The robot's metal foot slides on painted plywood. Design the layer that gives it grip, ten pieces a year.

The foot's flat underside is symmetrical. From a datum on its middle line it is 44 mm wide at the toe, 59 mm ahead, widens to 62 mm at 14 mm ahead, and stays 62 mm wide to the heel, 126 mm behind. Flush screw heads, 4.6 mm across, lie at 0 and ±20 mm sideways, 13 ahead, and at ±22 mm, 94 and 110 behind. Members must reach them with the grip layer in place. Four M2 screws, driven from above, hold armour and end flush with the underside at ±27 mm, 12 and 42 behind. An opening 34 mm square lies on the middle line, from 20 to 54 ahead.

Plastic armour round the foot hangs 0.5 mm below this underside and must stay off the floor. The robot weighs 2.5 kg and often stands on one foot, near its edge.

Grip counts most at the edge, because that is where the foot bears when the robot is about to tip. So the pad is a closed rim, about 6 mm wide, that follows the foot's outline and keeps the full stance of 62 mm.

The open middle also clears the screw heads. The outermost heads reach 22 + 2.3 = 24.3 mm from the middle line, and the rim's inner edge lies at 25 mm. A full pad would need seven holes in the right places and would gain no stance.

I use 1 mm rubber sheet, which lifts the armour 0.5 mm off the floor. The rim is laser-cut, since ten a year don't pay for a cutting die, and glued on.

The rim covers the ends of the four armour screws, which are driven from above. They go in first, and any end that stands proud is filed flush before the rim is glued. At the toe the rim's inner edge, 53 mm ahead, overhangs the opening by 1 mm, which leaves 5 mm to glue.

The part in FreeCAD (millimetres):

```python
"""Grip pad. The toe points to -Y. The floor is at z = 0, and the foot's underside, with the brief's datum, at z = 1."""

import math
import FreeCAD as App
import Part
from FreeCAD import Vector

PAD, PAD_RIM = 1, 6
SOLE_HALF = 31
HEEL = 126
TOE = 66


def outline(*corners):
    """The face inside corners (x, y, r), each rounded by its own r."""
    arcs = []
    for before, corner, after in zip(corners[-1:] + corners[:-1], corners, corners[1:] + corners[:1]):
        at, radius = Vector(corner[0], corner[1], 0), corner[2]
        back = (Vector(before[0], before[1], 0) - at).normalize()
        on = (Vector(after[0], after[1], 0) - at).normalize()
        half_angle = back.getAngle(on) / 2
        reach = radius / math.tan(half_angle)
        middle = at + (back + on).normalize() * (radius / math.sin(half_angle) - radius)
        arcs.append((at + back * reach, middle, at + on * reach))
    edges = []
    for (start, middle, end), following in zip(arcs, arcs[1:] + arcs[:1]):
        edges.append(Part.Arc(start, middle, end).toShape())
        edges.append(Part.LineSegment(end, following[0]).toShape())
    return Part.Face(Part.Wire(edges))


def both_sides(*half):
    """Corners on the +x side, followed by their mirror images."""
    return [*half, *((-c[0], *c[1:]) for c in reversed(half))]


def sole_outline(play=0):
    return outline(*both_sides((22 + play, 7 - TOE - play, 3), (SOLE_HALF + play, -14, 10), (SOLE_HALF + play, HEEL + play, 3)))


# a rim, which leaves the screw heads open
pad = sole_outline().extrude(Vector(0, 0, PAD))
pad = pad.cut(sole_outline(-PAD_RIM).extrude(Vector(0, 0, PAD)))

result = pad
Part.show(result)
```
